Rain and wet clippings must stay out of the battery bay of a robotic mower. The bay's mouth is 73 x 138 mm with 3 mm corners, in a flat plastic underside. A flat hatch closes it and stops 3 mm short of that face on four round bosses, 9 mm across; their centres lie 26.5 mm from the mouth's middle across the bay and 81 mm along it. The seal fills this gap, stays in place while the hatch is off, and must not push so hard that the hatch bows between its screws. We need 20,000 a year.

A 3 mm gap between two moulded faces wants a soft seal that forgives some bow, so I choose closed-cell foam with an adhesive face. It is cut as one closed frame on a steel-rule die and has no joint to leak.

The foam is 4.5 mm thick and is squeezed by a third. The frame is 5 mm wide, 74 x 139 mm inside and 84 x 149 mm outside. That sets it 0.5 mm back from the mouth, so it does not catch the battery, and leaves 2 mm to the bosses at the ends.

Its area is about 2,200 mm². At roughly 0.05 MPa for soft foam, the hatch sees some 110 N. A wider frame would add to that push without closing the gap any better.

CAD program (CadQuery, mm):

```python
"""Hatch gasket."""

import cadquery as cq

BAY = (28, 101, -69, 69)
FOAM_T = 4.5


def prism(grow):
    """The bay's rounded outline, moved outward by grow, through the foam's thickness."""
    return (
        cq.Workplane("XY")
        .box(
            BAY[1] - BAY[0] + 2 * grow,
            BAY[3] - BAY[2] + 2 * grow,
            FOAM_T,
            centered=(True, True, False),
        )
        .edges("|Z")
        .fillet(2.5 + grow)
    )


outer, inner = prism(5.5), prism(0.5)
gasket = outer.cut(inner)

result = gasket
```
